A tube fitting needs a ring that bites the tube and holds it against pressure and vibration. It sits between a soft sealing ring and the nut. Take the sealing ring's rear face as datum, with distances toward the nut.

- Sealing ring: a 45° conical mouth, 8.2 mm wide at the datum, narrowing to 6.47 mm.
- Nut, finger tight: a 9.8 mm chamber ends in a shoulder sloping 15° from square, from 1.9 mm at the chamber wall to 2.4 mm at the 6.47 mm tube hole. The chamber's corner is slightly rounded.
- Tightening: the nut advances 1.59 mm with 9 kN. The sealing ring gives way by 0.64 mm. The two rings must not close up solid.
- Tube: 6.35 ±0.08 mm, 200 HV at most, pushed in from the nut's side.
- Indoors, outside the gas seal.
- The shop can't surface harden 300-series stainless steel.
- 20,000 a year.

Biting needs a skin far harder than the tube, while the ring must bend without cracking. With 300-series steel ruled out for hardening, I use 17-4PH in the ductile condition H1150 and nitride it to about 830 HV, four times the tube.

The nose tapers at 40° to the axis and meets the 45° mouth at its 7.1 mm edge, which turns it inward. Behind it, a 7.9 mm waist over the 6.47 mm bore carries 9,000 / 16.1 = 559 MPa, below the core's 725 MPa, yet it is thin enough to yield in bending. The flange starts 1.8 mm from the nose, leaving 1.25 mm to the sealing ring. Tightening uses 0.95 mm of that.

At 9.65 mm the flange centres in the chamber, and a chamfer clears the corner. The rear matches the shoulder's 15°, and a 30° lead-in guides the tube. All working faces are turned on the bar. There is no tumbling, so the biting edge stays sharp.

CAD program (CadQuery, mm):

```python
"""Back ferrule. Flanged ring that drives the front ferrule and bites the tube. Origin at its nose."""

from math import radians, tan
import cadquery as cq

TUBE_BORE = 6.47  # takes annealed 1/4 inch tube to ASTM A269, in instrument grade: 6.35 +-0.08
DRIVE_ANGLE = 15  # the nut's shoulder and the back ferrule's rear
NOSE_D = 7.1
BACK_L = 2.8
BACK_ANGLE = 40
WAIST_D = 7.9  # yields as the nose turns in
WAIST_R = 0.2
FLANGE_AT = 1.8  # leaves a gap between the ferrules after pull-up
FLANGE_D = 9.65  # centres the back ferrule in the nut's chamber
DRIVE_D = 9.3  # a chamfer outside the drive face clears the chamber's corner
HEEL_D = 7.3  # flat end inside the drive face, clear of the nut's shoulder
LEAD_D = 6.9  # leads the tube into the back ferrule
LEAD_ANGLE = 30


def rise(d0, d1, angle):
    """Height of a cone between two diameters, at an angle to the face."""
    return abs(d1 - d0) / 2 * tan(radians(angle))


def taper(d0, d1, angle):
    """Length of a cone between two diameters, at an angle to the axis."""
    return rise(d0, d1, 90 - angle)


BACK_NOSE_L = taper(NOSE_D, WAIST_D, BACK_ANGLE)
DRIVE_AT = BACK_L - rise(HEEL_D, DRIVE_D, DRIVE_ANGLE)
FLANGE_END = DRIVE_AT - rise(DRIVE_D, FLANGE_D, 45)
LEAD_L = taper(TUBE_BORE, LEAD_D, LEAD_ANGLE)


# The biting edge, where nose and bore meet, stays sharp, R0.02 at most
result = (
    cq.Workplane("XZ")
    .moveTo(TUBE_BORE / 2, 0)
    .lineTo(NOSE_D / 2, 0)
    .lineTo(WAIST_D / 2, BACK_NOSE_L)
    .lineTo(WAIST_D / 2, FLANGE_AT - WAIST_R)
    .tangentArcPoint((WAIST_D / 2 + WAIST_R, FLANGE_AT), relative=False)
    .lineTo(FLANGE_D / 2, FLANGE_AT)
    .lineTo(FLANGE_D / 2, FLANGE_END)
    .lineTo(DRIVE_D / 2, DRIVE_AT)
    .lineTo(HEEL_D / 2, BACK_L)
    .lineTo(LEAD_D / 2, BACK_L)
    .lineTo(TUBE_BORE / 2, BACK_L - LEAD_L)
    .close()
    .revolve(360, (0, 0, 0), (0, 1, 0))
)
```
